In a meter socket, this slide lifts a live bypass blade and then opens two spring jaws, driven from an earthed shaft.

Measure sideways and up from the meter's centre, forward from the back wall. The shaft's axis is 18 mm forward. On it sits a 14 mm sleeve, and an 8 mm crank pin at 22 mm radius swings 37.5 degrees each side of straight forward. From 51.6 mm sideways, the sleeve reaches out to 55.1 and the pin to 54.3. Inward of 51.6, the crank's end reaches 46 forward.

The jaws are 36.5 mm above and below centre. Their tails have flat backs 14.2 mm wide, at 51.5 sideways. Pressed 39.5 to 47.5 forward, they turn 7.2 degrees about pivots 42 sideways, 70 forward. They must be fully open after 22 mm of lift.

The copper blade, 81 x 23 x 4 mm, must float and lie flat on contacts at 58.5 sideways. Its lower end starts 69 mm below centre. It lies 39.3 to 62.3 forward, with 4.2 mm holes 3 and 45 below centre, 45 forward. At the slide, copper feet lie 31 to 35 forward and start 27 above and below centre. Allow 640 N of drive. 15,000 a year.

Live copper on one side and an earthed shaft on the other call for an insulator that stands 640 N, so I mould it in flame-retardant nylon with 30% glass.

The crank lifts it 2 x 22 x sin 37.5° = 26.8 mm. The plate is 2.5 mm thick, from 52 to 54.5 mm sideways, which just fits between jaw tails and blade. A long slot, 14.3 mm wide, rides on the sleeve as the guide. The crank pin moves 4.5 mm forward and back during the swing, so it has a cross slot 8.3 mm wide. Only 5 mm of plate is left in front of that slot, and a hood and a rib stiffen it.

Two cams with 18 degree ramps press the tails. Their lands lean 7.2 degrees, so an open tail lies flat on them. They are cored 2.5 mm deep from behind, which leaves about 3.8 mm under the crest against 2.5 in the plate. The last 4 mm of the upper land stays solid, about 6.3 mm thick, and can sink there. The upper core must run 2 mm further down, which leaves an end wall of 2.3 mm. Two 4 mm pegs carry the blade loosely. Cams and pegs face opposite ways along the mould's opening, so no side core is needed.

CAD program (CadQuery, mm):

```python
"""Right slide. Carries the bypass blade and the two cams that open the jaws; its keel rides on the shaft's sleeve."""

from math import radians, sin, tan
import cadquery as cq

BLOCK_H = 31
DRAFT = 1
JAW = 36.5
JAW_T = 2.5
JAW_W = 30
WING_X = 47
TERMINAL_T = 4
DECK = BLOCK_H + TERMINAL_T
ROCKER_T = 2
ROCKER_R = 3
ROCKER_W = JAW_W - 2 * JAW_T - 0.8
TAIL_X = 51.5
TAIL_FLAT = ROCKER_W - 2 * (ROCKER_T + ROCKER_R)
RELEASED = 7.2
PIVOT_X = 42
PIVOT_Z = 70
SHAFT_Z = 18
TRAVEL = 75
CRANK_R = 22
CRANK_PIN = 8
SLEEVE_D = 14
STROKE = 2 * CRANK_R * sin(radians(TRAVEL / 2))
SLIDE_X, SLIDE_T, SLIDE_TOP, YOKE_Y, KEEL, HOOD, PLAY = 52, 2.5, 49.5, -STROKE / 2, 12.5, 6.3, 0.3
CAM_FULL, CAM_ANGLE, CAM_Z = 22, 18, (39.5, 47.5)
BLADE_X = SLIDE_X + SLIDE_T
BLADE_ENDS = (-69, 12)
BLADE_PEGS, PEG_D = [(-45, 45), (-3, 45)], 4  # the blade floats on them and lies flat on the contacts


def both_sides(half):
    """Points of one half, followed by their mirror image."""
    return [*half, *[(-x, y) for x, y in reversed(half)]]


def cam(y):
    """Ramp and land for the jaw at y; the land leans so that the released tail lies flat on it."""
    edge, rise = y - TAIL_FLAT / 2, 6
    heel, crest = max(edge - STROKE - 1, BLADE_ENDS[0]), edge - CAM_FULL
    toe = crest + rise / tan(radians(CAM_ANGLE))
    wedge = (
        cq.Workplane("XY")
        .polyline([(TAIL_X, heel), (TAIL_X + rise, heel), (TAIL_X + rise, toe), (TAIL_X, crest)])
        .close()
        .extrude(PIVOT_Z)
        .rotate((PIVOT_X, 0, PIVOT_Z), (PIVOT_X, 1, PIVOT_Z), RELEASED)
    )
    limits = (
        cq.Workplane("XY", origin=(WING_X, heel, CAM_Z[0]))
        .box(SLIDE_X - WING_X, toe - heel, CAM_Z[1] - CAM_Z[0], centered=False)
    )
    return wedge.intersect(limits)


sole, end, reach = DECK + 0.2, BLADE_ENDS[0], (STROKE + SLEEVE_D) / 2 + 2.3
keel = [(YOKE_Y + y, z) for y, z in both_sides([(-KEEL, sole), (-KEEL, 29), (-reach, 29), (-reach, 7.5)])]
plate = [(JAW - 3, sole), (JAW, sole + 1), (JAW, SLIDE_TOP), (end, SLIDE_TOP), (end, sole + 1), (end + 3, sole)]
slide = cq.Workplane("YZ", origin=(SLIDE_X, 0, 0)).polyline(keel + plate).close().extrude(SLIDE_T)

core = cq.Sketch().rect(6.5, CAM_Z[1] - CAM_Z[0] - 5).vertices().fillet(1)
for y in (JAW, -JAW):
    crest = y - TAIL_FLAT / 2 - CAM_FULL
    pocket = (
        cq.Workplane("YZ", origin=(BLADE_X, crest + 1.75, sum(CAM_Z) / 2))
        .placeSketch(core)
        .extrude(-SLIDE_T, taper=DRAFT)
    )
    slide = slide.union(cam(y)).cut(pocket)  # cored behind the cam

inner, outer = HOOD - SLIDE_T / 2, HOOD + SLIDE_T / 2
ceiling, roof = 53 - SLIDE_T / 2, 53 + SLIDE_T / 2
bend = 2 * SLIDE_T  # outside radius; the inside one is SLIDE_T
hood = (
    cq.Workplane("YZ", origin=(SLIDE_X, YOKE_Y, 0))
    .moveTo(-outer, 46.5)
    .lineTo(-inner, 46.5)
    .lineTo(-inner, ceiling - SLIDE_T)
    .tangentArcPoint((SLIDE_T, SLIDE_T))
    .lineTo(inner - SLIDE_T, ceiling)
    .tangentArcPoint((SLIDE_T, -SLIDE_T))
    .lineTo(inner, 46.5)
    .lineTo(outer, 46.5)
    .lineTo(outer, roof - bend)
    .tangentArcPoint((-bend, bend))
    .lineTo(bend - outer, roof)
    .tangentArcPoint((-bend, -bend))
    .close()
    .extrude(40 - SLIDE_X, taper=DRAFT)
)
# rib over the yoke
rib = cq.Workplane("YZ", origin=(SLIDE_X, YOKE_Y, 47.5)).rect(2 * HOOD, 2).extrude(44 - SLIDE_X, taper=DRAFT)
slide = slide.union(hood).union(rib)

sleeve_slot = (
    cq.Workplane("YZ", origin=(SLIDE_X, YOKE_Y, SHAFT_Z))
    .slot2D(STROKE + 0.6 + SLEEVE_D + PLAY, SLEEVE_D + PLAY)
    .extrude(SLIDE_T)
)
pin_slot = (
    cq.Workplane("YZ", origin=(SLIDE_X, YOKE_Y, SHAFT_Z + CRANK_R - 2.3))
    .slot2D(5 + CRANK_PIN + PLAY, CRANK_PIN + PLAY, 90)
    .extrude(SLIDE_T)
)
pegs = cq.Workplane("YZ", origin=(BLADE_X, 0, 0)).pushPoints(BLADE_PEGS).circle(PEG_D / 2).extrude(3)

result = slide.cut(sleeve_slot).cut(pin_slot).union(pegs)
```
